Four split brackets tie a drone's spray tank to its landing legs, and this is the half that takes the thread of the joining screws. Put the origin on the leg's axis, x outward and y up. The leg is 19.05 mm across and leans 24° inward as it rises. The tank's fixing faces down at y = 0, at x = -45.7, and takes an M4 x 25 screw from below, with a 0.8 mm washer under its head, that needs 8 to 10 mm of thread. The two halves meet in the plane of both axes with a 1 mm gap to close, and two 3.5 x 19 thread-forming screws come through the other half, their heads 8 mm from that plane. A hard landing loads each bracket with 120 N downward at the tank screw. Chemicals drip on it; 4,000 a year.

The half has to grip a sloping tube, carry a load 46 mm out from it and hold screw threads. Glass-filled PA6 does all three in one moulding with no later work.

A half shell of 25 mm outside diameter and 30 long wraps the leg. At the tank screw stands half a post, 12 mm across and 15 high, so an M4 x 25 leaves about 9 mm for the insert. A 3 mm web with a rib joins them. At the shell's edge, half of 120 N x 32 mm is 1.9 N·m, about 15 MPa in the web alone.

Two bosses, one each side of the leg, reach 11 mm deep with 3 mm pilots, so both screws pull the shell onto the tube. The face stands back 0.5 mm from the joint, which leaves the gap that lets the bracket clamp. Everything draws square to that face, so a plain two-plate mould is enough.

The model, in CadQuery:

```python
"""Tank bracket base."""

import math
import cadquery as cq

DRAFT, CAST_DRAFT = 1, 2
M4_CLEAR = 4.5
TAPPER_PILOT = 2.9
SLIDE_DRAFT = 0.6
SKID_X = 252
SKID_Z = 18
LEG_LEAN = 24
LEG_D = 19.05
SHELL_D = 25
SHELL_GAP = 1
PINCH_BOSS_D = 8.5
PINCH_PILOT = 11
WEB_T = 3
BRACKET_L, BRACKET_POST_D, BRACKET_POST_H, BRACKET_INNER, BRACKET_OUTER = 30, 12, 15, (-21, -9), 15
PAD_Z = 186
PAD_X = 132
NUT_HEAD_T = 1


def sin(a):
    return math.sin(math.radians(a))


def cos(a):
    return math.cos(math.radians(a))


def tan(a):
    return math.tan(math.radians(a))


def polar(r, a):
    return r * cos(a), r * sin(a)


def rounds(spots, d, z0, z1, draft):
    """Feature: round bosses from z0 to z1, d across at z0 and narrowing by the draft."""
    length = abs(z1 - z0)
    cone = cq.Solid.makeCone(d / 2, d / 2 - length * tan(draft), length, dir=cq.Vector(0, 0, z1 - z0))
    return (
        cq.Workplane("XY", origin=(0, 0, z0))
        .pushPoints(spots)
        .eachpoint(lambda loc: cone.moved(loc), useLocalCoordinates=True)
    )


def leg_x(z):
    return SKID_X - (z - SKID_Z) * tan(LEG_LEAN)


def shell(d, z0, z1):
    """Feature: a round body along the leg, whose ends are crowned for draft."""
    crown = d / 2 * tan(CAST_DRAFT)
    return (
        cq.Workplane(cq.Plane((0, 0, 0), (cos(LEG_LEAN), sin(LEG_LEAN), 0), (0, 0, 1)))
        .polyline([(0, z0), (d / 2, z0 + crown), (d / 2, z1 - crown), (0, z1)])
        .close()
        .revolve(360, (0, 0, 0), (0, 1, 0))
    )


BRACKET_Z = PAD_Z - NUT_HEAD_T
BRACKET_POST_X = PAD_X - leg_x(BRACKET_Z)
BRACKET_SCREWS = [BRACKET_INNER, polar(BRACKET_OUTER, LEG_LEAN)]
BRACKET_LEG = cq.Plane((0, 0, 0), (cos(LEG_LEAN), sin(LEG_LEAN), 0), (-sin(LEG_LEAN), cos(LEG_LEAN), 0))


def bracket_seats():
    """Feature: the leg and the tank screw in a bracket."""
    leg = cq.Workplane(BRACKET_LEG).circle(LEG_D / 2).extrude(BRACKET_L, both=True)
    screw = cq.Workplane("XZ", origin=(BRACKET_POST_X, 1, 0)).circle(M4_CLEAR / 2).extrude(BRACKET_POST_H + 2)
    return leg.union(screw)


side = -1
boss = PINCH_PILOT
hole = TAPPER_PILOT

gap, (ox, oy) = side * SHELL_GAP / 2, BRACKET_SCREWS[1]

post = cq.Workplane("XZ", origin=(BRACKET_POST_X, 0, 0)).circle(BRACKET_POST_D / 2).extrude(BRACKET_POST_H)

# land for the gate
land = (
    cq.Workplane("XY", origin=(BRACKET_POST_X - BRACKET_POST_D / 2 + 0.9, -BRACKET_POST_H / 2, gap))
    .rect(2, 4)
    .extrude(side * 2.2, taper=0.8)
)

web_outline = (
    cq.Sketch()
    .polygon([
        (BRACKET_POST_X, 1 - BRACKET_POST_H),
        (0, -BRACKET_L * 0.6),
        (ox + 1, oy - 5),
        (ox - 3, oy + 4),
        (-10, -1),
        (BRACKET_POST_X, -1),
        (BRACKET_POST_X, 1 - BRACKET_POST_H),
    ])
    .vertices(">X or >Y")
    .fillet(2)
)
web = cq.Workplane("XY", origin=(0, 0, gap)).placeSketch(web_outline).extrude(side * WEB_T, taper=CAST_DRAFT)

rib = (
    cq.Workplane("XY", origin=(0, 0, gap))
    .moveTo(BRACKET_POST_X, -3.4)
    .rect(-5 - BRACKET_POST_X, 2.2, centered=False)
    .extrude(side * (BRACKET_POST_D / 2 - 0.5) - gap, taper=CAST_DRAFT)
)

other_half = cq.Workplane("XY", origin=(0, 0, gap)).rect(200, 200).extrude(-side * SHELL_D)

result = (
    shell(SHELL_D, -BRACKET_L * 0.6, BRACKET_L * 0.4)
    .union(post)
    .union(land)
    .union(web)
    .union(rib)
    .union(rounds(BRACKET_SCREWS, PINCH_BOSS_D, gap, side * boss, DRAFT))
    .cut(other_half)
    .cut(bracket_seats())
    .cut(rounds(BRACKET_SCREWS, hole + 0.1, 0, side * SHELL_D, SLIDE_DRAFT))
)
```
